A cold plate feeds its fins from above, at mid-length, and we need the piece that forces coolant through the channels instead of over them.

Take the centre of the copper's top face as datum. Fins 2 mm high cover 55.8 mm in x and 52 mm in y, with 0.2 mm channels along y. The housing over them has a supply header, 56 x 33 mm with 2 mm corners, its roof at z = 5.5. Round it is a return gallery, 70 x 59.6 mm, roof at z = 3.8. Supply must not leak into return, across the fin tops or past the outermost fins.

The coolant is water with 25% glycol, 1 l/min, 20 to 65 °C, and may be piped in reverse. At 5 bar the housing's roof lifts by about 0.15 mm. The piece is laid in by hand and must find its own place. Quantity: 20,000 a year.

The roof moves and the fin tips are delicate, so the piece is soft: EPDM, which suits water-glycol, transfer moulded in one.

A 1 mm sheet covers the fins. Its 3 mm slot crosses all but the two outermost channels at mid-length, and its scalloped ends let the middle channels out soonest. A bead 1.5 mm wide runs round the header, 0.75 mm outside its edge. It stands 1.4 mm high in a 0.8 mm gap, so 0.6 mm of squeeze outlasts the 0.15 mm lift.

Skirts 2.4 mm thick stand on the copper beside the outermost fins and carry the bead's ends. A chamfer leads them over the fins.

The slot is 54.8 mm long because the skirts leave 0.3 mm of play beside the fins. A slot across every channel, 55.6 mm long, would end only 0.1 mm inside the outer faces of the outermost fins, and a sideways shift of more than 0.1 mm would let supply down beside the fins and into the return. At 54.8 mm, 0.2 mm of cover remains after the full 0.3 mm shift, at the cost of two channels in 139.

Twenty-eight pips, pressed 0.4 mm by the header's roof, hold the sheet down in either flow direction. The four in the corners clear the header's straight walls by about 0.3 mm and centre the piece.

The part in CadQuery (millimetres):

```python
"""Flow plate. Rubber cap on the fins: coolant drops through its slot, splits, and rises at its scalloped edges.

The origin lies at the fins' tips, 2 mm above the centre of the copper's top face.
"""

import cadquery as cq

FIN_T, FIN_PITCH, FIN_H, FIN_L, FINS = 0.2, 0.4, 2, 52, 140
FIELD_L = (FINS - 1) * FIN_PITCH + FIN_T
ROOM_H = 3.8
HEADER_L, HEADER_W, HEADER_H, HEADER_R = 56, 33, 5.5, 2
MAT_T, SCALLOP_L, SCALLOP_Y = 1, 52, 19.5
SKIRT_T, SKIRT_PLAY, SKIRT_LEAD = 2.4, 0.3, 0.5
SLOT_L, SLOT_W, SLOT_R = FIELD_L - 2 * (FIN_T + SKIRT_PLAY), 3, 0.5  # the outermost fins stay covered when the skirts' play is used up
MAT_L = FIELD_L + 2 * (SKIRT_PLAY + SKIRT_T)
BEAD_W, BEAD_GAP, BEAD_SQUEEZE = 1.5, 0.75, 0.6  # it keeps 0.4 of its squeeze when 5 bar bow the stack
PIP_D, PIP_SQUEEZE, PIP_GRID, PIP_PLAY = 2.4, 0.4, (8.5, 7, 6, 4), 0.3


def rounded_rect(length, width, radius):
    return cq.Sketch().rect(length, width).vertices().fillet(radius)


mat = (
    cq.Workplane("XY")
    .box(MAT_L, FIN_L, MAT_T, centered=(True, True, False))
    .pushPoints([(0, -FIN_L / 2), (0, FIN_L / 2)])
    .ellipse(SCALLOP_L / 2, FIN_L / 2 - SCALLOP_Y)
    .extrude(MAT_T, combine="cut")
)
mat = mat.cut(cq.Workplane("XY").placeSketch(rounded_rect(SLOT_L, SLOT_W, SLOT_R)).extrude(MAT_T))

# skirts beside the outermost fins stand on the base and carry the bead's ends
skirt_x = (MAT_L - SKIRT_T) / 2
skirts = (
    cq.Workplane("XY")
    .pushPoints([(-skirt_x, 0), (skirt_x, 0)])
    .rect(SKIRT_T, FIN_L)
    .extrude(-FIN_H)
)
mat = (
    mat.union(skirts)
    .edges(cq.selectors.BoxSelector((-skirt_x, -1, -FIN_H - 0.1), (skirt_x, 1, -FIN_H + 0.1)))
    .chamfer(SKIRT_LEAD)
)

# dividing seal round the header
bead_h = ROOM_H - FIN_H - MAT_T + BEAD_SQUEEZE
bead, bead_inside = (
    cq.Workplane("XY", origin=(0, 0, MAT_T))
    .placeSketch(rounded_rect(HEADER_L + 2 * grow, HEADER_W + 2 * grow, HEADER_R + grow))
    .extrude(bead_h)
    for grow in (BEAD_GAP + BEAD_W, BEAD_GAP)
)
mat = mat.union(bead.cut(bead_inside))

# Pips bear on the header's roof and hold the rubber on the fins, whichever way the coolant runs; four centre it in the header
inset = PIP_D + 2 * PIP_PLAY
pip_h = HEADER_H - FIN_H - MAT_T + PIP_SQUEEZE
for grid in (PIP_GRID, (HEADER_L - inset, HEADER_W - inset, 2, 2)):
    pips = cq.Workplane("XY", origin=(0, 0, MAT_T)).rarray(*grid).circle(PIP_D / 2).extrude(pip_h)
    mat = mat.union(pips)

result = mat
```
